- Holds dry dog treats and drops them when a servo turns it from upright to mouth down.
- Contents: 10 g, two half biscuits up to 38 mm long that together just pass a 25 mm ring.
- Datum: the level servo axis, where it meets the flat front of a mounting plate.
- The plate is upright, 38 mm tall and 21 mm wide when the cup is upright. It has two slots, 6.3 mm tall × 2.7 mm wide, centred 10 mm above and below the axis. The servo horn lies 1.4 mm behind the plate's front.
- Torque: gravity should ask well under 60 N mm; a stalled servo gives 170 N mm.
- Room: 38 mm radius round the axis, 44 mm out from the plate.
- Used indoors with dry food; one is made a year.

The biscuits set a 25 mm bore. The bore is 35.6 mm deep, so a 38 mm biscuit stands about 2 mm proud and can be gripped. A 2.5 mm wall and a 2.4 mm floor make the cup 30 × 38 mm, in PLA printed mouth up.

The servo axis crosses it at mid-length. The load then asks at most 0.1 N × 19 mm = 1.9 N mm, and the corners swing at 24 mm.

Hot melt holds the round wall to the plate, but would not set the cup's angle. Two keys, 6 × 2.4 mm and 1.2 mm high, do that in the slots and stop 0.2 mm short of the horn. At stall each bears 8.5 N. Their shoulders rest on the plate and keep 0.3 mm for glue. Keys and shoulders slope at their ends, so they print without support.

The part in CadQuery (millimetres):

```python
"""Cup, mouth up. The origin is the middle of its underside; the brief's datum is at (15.3, 0, 19), with the servo axis along x."""

import cadquery as cq

BED_EDGE = 0.3
CUP_D, CUP_L, CUP_WALL, CUP_FLOOR, CUP_RIM = 30, 38, 2.5, 2.4, 0.2
POCKET_LEAD_IN = 0.3
GLUE_T = 0.3
KEY_PITCH, KEY_L, KEY_W, KEY_H, KEY_RAMP = 20, 6, 2.4, 1.2, 0.9  # two keys on the cup's wall, in slots of the plate
LAND_W, LAND_H = 4.4, 1  # their shoulders, which stop on the plate and set the thickness of the glue


def cup_keys():
    """The keys on their shoulders, which meet the plate at z = 0; their ends slope, to lead in and to print without support."""
    land = (
        cq.Workplane("XZ")
        .polyline([(-KEY_L / 2, 0), (KEY_L / 2, 0), (KEY_L / 2 + LAND_H, LAND_H), (-KEY_L / 2 - LAND_H, LAND_H)])
        .close()
        .extrude(LAND_W / 2, both=True)
    )
    key = (
        cq.Workplane("XY", origin=(0, 0, -KEY_H))
        .box(KEY_L, KEY_W, KEY_H, centered=(True, True, False))
        .union(land)
        .faces("<Z").edges("|Y").chamfer(KEY_RAMP)
        .faces("<Z").edges("|X").chamfer(POCKET_LEAD_IN)
    )
    return key.translate((-KEY_PITCH / 2, 0, 0)).union(key.translate((KEY_PITCH / 2, 0, 0)))


cup = (
    cq.Workplane("XY")
    .circle(CUP_D / 2)
    .extrude(CUP_L)
    .faces("<Z").edges().chamfer(BED_EDGE)
)
bore = cq.Workplane("XY", origin=(0, 0, CUP_FLOOR)).circle(CUP_D / 2 - CUP_WALL).extrude(CUP_L)
cup = cup.cut(bore).faces(">Z").edges().chamfer(CUP_RIM)

keys = cup_keys().rotate((0, 0, 0), (0, 1, 0), -90).translate((CUP_D / 2 + GLUE_T, 0, CUP_L / 2))

result = cup.union(keys)
```
